- A covered passage for leads between a machine's base and a small tower that stands 115 mm in front of it.
- Datum: the tower's centreline (X), the base's front face (Y), and the top of the low cabinet under both (Z).
- Base: two uprights with front faces at X -180 to -130 and X 155 to 205, and a rail across them at Z 184 to 244. Between them it is open.
- Tower: 330 wide outside, 2 mm walls, open at the back up to Z 224.
- The low cabinet's top closes the passage from below, but for a 240 mm square opening that lets air and leads into that cabinet. The opening lies at X -107.5 to 132.5 and starts 51.5 mm in front of the base.
- One 4 mm air tube must leave on the left, behind the tower, through a snap-in bush for a 12 mm hole in 2 mm sheet.
- Carries only itself. Made five times a year.

Base, tower and low cabinet already close three sides, so the neck needs only two walls and a roof. One strip of 2 mm DC01, bent twice into an upside-down U, gives all three with no seam along the top.

At 330 wide it lines up with the tower's walls, and its rear edges meet the faces of both uprights. At 224 high it matches the tower's open back, and the roof meets the rail 20 mm below the rail's top edge. The depth is the full 115.

The 12 mm hole for the air tube's bush is in the left wall only, 22 mm from the base and 194 up, clear of the bend. The hole is cut in the flat blank. The neck is welded to the tower and the cabinet top, then powder coated with them.

The model, in build123d:

```python
"""Cabinet neck."""

from build123d import *

SHEET = 2
LOW_Z0 = 108
LOW_H = 278
HIGH_W = 330
NECK_D = 115
NECK_H = 224
STEP_Z = LOW_Z0 + LOW_H
NECK_PORT, SMALL_HOLE = (-22, 580), 12
UP = (0, 0, 1)


def disc(d, z0, z1, centres=((0, 0),), plane=Plane.XY, mode=Mode.ADD):
    with BuildSketch(plane.offset(z0)) as outline:
        with Locations(*centres):
            Circle(d / 2)
    extrude(outline.sketch, z1 - z0, dir=plane.z_dir, mode=mode)


def folded(points, z0, z1, plane=Plane.XY, t=SHEET, r=SHEET):
    """Sheet with square bends of inside radius r. The metal lies to the left of the line through the points."""
    line = [Vector(*point) for point in points]
    lefts = [Vector(UP).cross(b - a).normalized() for a, b in zip(line, line[1:])]
    shifts = [lefts[0], *(a + b for a, b in zip(lefts, lefts[1:])), lefts[-1]]
    other = [point + shift * t for point, shift in zip(line, shifts)]
    with BuildSketch(plane.offset(z0)) as section:
        Polygon(*line, *other[::-1], align=None)
        for k in range(1, len(line) - 1):
            outside, inside = (line[k], other[k]) if lefts[k - 1].cross(lefts[k]).Z > 0 else (other[k], line[k])
            fillet(section.vertices().sort_by_distance(inside)[0], r)
            fillet(section.vertices().sort_by_distance(outside)[0], r + t)
    extrude(section.sketch, z1 - z0, dir=plane.z_dir)


CUT = Mode.SUBTRACT

with BuildPart() as p:
    folded([(HIGH_W / 2, 0), (HIGH_W / 2, NECK_H), (-HIGH_W / 2, NECK_H), (-HIGH_W / 2, 0)], 0, NECK_D, Plane.XZ)
    disc(SMALL_HOLE, -HIGH_W / 2, 0, [(NECK_PORT[0], NECK_PORT[1] - STEP_Z)], Plane.YZ, CUT)

result = p.part
```
